At the outer end of a robot's cross beam, a toothed belt 25 mm wide with 2.5 mm high teeth turns back round a wheel with an upright axis, teeth inward, at about 400 rpm and with up to 2.2 kN on the wheel. The wheel runs on a fixed 15 mm stud, on two sealed bearings of 15 x 32 x 9 mm with an 11 mm sleeve between their inner rings, in a pocket that leaves 35 mm round the axis; the drive pulley at the belt's other end has a tip radius of 27.7 mm. One is needed for each of 120 machines a year.

The wheel only turns the belt back, so it needs no teeth; their tips run on a plain face. That makes it a simple turned part. I give the face the drive pulley's tip radius, 27.7 mm, which keeps the two runs nearly parallel.

Flanges 1.5 mm thick leave 26 mm for the 25 mm belt. They stand 3 mm high, more than the teeth, and at 30.7 mm radius they clear the pocket by 4.3 mm.

The load stands still while the wheel turns, so the outer rings would creep in a loose seat. Both seats are therefore bored 0.02 mm under 32 mm. Between them a 29 mm bore leaves shoulders 1.5 mm high and 11 mm apart, to match the sleeve. The total length is 9 + 11 + 9 = 29 mm.

6061-T6 is light and turns well. With 11.7 mm of metal between seat and belt, 2.2 kN is no strain on it.

The model, in CadQuery:

```python
"""Crosswise idler."""

import cadquery as cq

BEARING = {6001: (12, 28, 8), 6002: (15, 32, 9), 6005: (25, 47, 12)}
SEAT_PRESS = 0.02
TIP_RADIUS = {18: 27.7, 25: 38.85}  # of the pulleys, by teeth
IDLER_L = 29


def turned(profile):
    """A profile of (radius, z), revolved about z."""
    return cq.Workplane("XZ").polyline(profile).close().revolve(360, (0, 0, 0), (0, 1, 0))


def wheel_bore(length, number=6001):
    """Two bearing seats with their lead-ins and shoulders, from the top down."""
    _, outside, wide = BEARING[number]
    bore = (outside - SEAT_PRESS) / 2
    half = [(bore + 0.5, 0), (bore, 0.5), (bore, wide), (outside / 2 - 1.5, wide)]
    return [(r, length - z) for r, z in half] + half[::-1]


r = TIP_RADIUS[18]
number = 6002

lip = 1.5
result = turned(
    [(r + 3, 0), (r + 3, lip), (r, lip), (r, IDLER_L - lip), (r + 3, IDLER_L - lip), (r + 3, IDLER_L)]
    + wheel_bore(IDLER_L, number)
)
```
